A micro servo swings the head of a ball server through this pinion, about 71° each way, up to 70 times a minute. It drives an acetal sector of module 0.8 with 11 teeth of a full circle's 60, 5 mm wide, at a centre distance of 30.8 mm. At mid-travel the sector's middle tooth points at the pinion's axis; a dot in the face away from the servo marks that tooth. Take the end face of the servo's output as datum: the spline, 4.8 mm across with 21 teeth, runs back 3 mm to the servo's collar and has an M2 thread 4 deep. The sector reaches from 2.2 mm behind that face to 2.8 beyond it. The servo gives 0.18 N m, and whoever assembles it must be able to set the mesh at mid-travel. Indoors, dry; 20,000 a year.

The centre distance fixes 17 teeth: 0.8 x (17 + 60) / 2 = 30.8. The pitch circle is 13.6 mm, so 0.18 N m puts 26 N on a tooth. Over 5 mm of face that bends the root with 26 / (5 x 0.8 x 0.3) = 22 MPa, which nylon carries. Nylon also runs dry against acetal, and a moulded tooth costs no cutting.

The pinion is 6 mm wide and overlaps the sector by 0.5 on each side, so small errors in height don't shorten the contact. Its splined socket is 2.7 deep: the spline bottoms in it and keeps the pinion 0.3 off the servo's collar. An M2 screw clamps the 1.6 mm floor, with its head sunk in a 6 mm counterbore. The teeth are thinned by 0.12 for play. A dot in the outer face marks the middle of travel.

CAD program (FreeCAD, mm):

```python
"""Pan pinion. z = 0 is the face toward the servo."""

import math
import FreeCAD as App
import Part
from FreeCAD import Vector

MODULE = 0.8
PINION_TEETH = 17
BACKLASH = 0.12
GEAR_W = 5
TIMING_DOT, TIMING_IN = 1.2, 2.3  # the dots of pinion and sector face each other at mid-travel
SPLINE_D = 4.8
SPLINE_L = 3
SPLINE_TEETH = 21


def sin(angle):
    return math.sin(math.radians(angle))


def cos(angle):
    return math.cos(math.radians(angle))


def tan(angle):
    return math.tan(math.radians(angle))


def polar(r, angle):
    return Vector(r * cos(angle), r * sin(angle), 0)


def gear_plan(teeth):
    """Involute teeth on their root circle; tooth 0 points along x."""
    pitch = MODULE * teeth / 2
    base, root, tip = pitch * cos(20), pitch - 1.25 * MODULE, pitch + MODULE
    involute = lambda r: math.degrees(math.sqrt(max((r / base) ** 2 - 1, 0)) - math.acos(min(base / r, 1)))
    half = lambda r: math.degrees((math.pi * MODULE / 2 - BACKLASH) / (2 * pitch)) + involute(pitch) - involute(r)
    start = max(base, root)
    flank = [(r, half(r)) for r in (start, pitch, tip)]
    step = 360 / teeth
    edges = []
    for k in range(teeth):
        mid = k * step
        rise = [polar(r, mid - a) for r, a in flank]
        fall = [polar(r, mid + a) for r, a in reversed(flank)]
        foot_in, foot_out = polar(root, mid - half(start)), polar(root, mid + half(start))
        next_foot = polar(root, mid + step - half(start))
        edges += [
            Part.LineSegment(foot_in, rise[0]).toShape(),
            Part.Arc(*rise).toShape(),
            Part.LineSegment(rise[2], fall[0]).toShape(),
            Part.Arc(*fall).toShape(),
            Part.LineSegment(fall[2], foot_out).toShape(),
            Part.Arc(foot_out, polar(root, mid + step / 2), next_foot).toShape(),
        ]
    return Part.Face(Part.Wire(edges))


def spline_plan(more):
    points = [polar(SPLINE_D / 2 + more - 0.25 * (k % 2), k * 180 / SPLINE_TEETH) for k in range(2 * SPLINE_TEETH)]
    return Part.Face(Part.makePolygon(points + points[:1]))


PINION_SOCKET, PINION_SEAT, PINION_W = SPLINE_L - 0.3, SPLINE_L + 1.3, GEAR_W + 1

teeth, socket = gear_plan(PINION_TEETH), spline_plan(0.02)
pinion = teeth.extrude(Vector(0, 0, PINION_W))
pinion = pinion.cut(socket.extrude(Vector(0, 0, PINION_SOCKET)))  # 21-tooth servo spline
pinion = pinion.cut(Part.makeCylinder(2.2 / 2, PINION_W))
pinion = pinion.cut(Part.makeCylinder(6 / 2, PINION_W - PINION_SEAT, Vector(0, 0, PINION_SEAT)))
dot = Part.makeCone(
    TIMING_DOT / 2,
    TIMING_DOT / 2 - 0.3 * tan(20),
    0.3,
    Vector(TIMING_IN - MODULE * PINION_TEETH / 2, 0, PINION_W),
    Vector(0, 0, -1),
)
pinion = pinion.cut(dot)

result = pinion
Part.show(result)
```
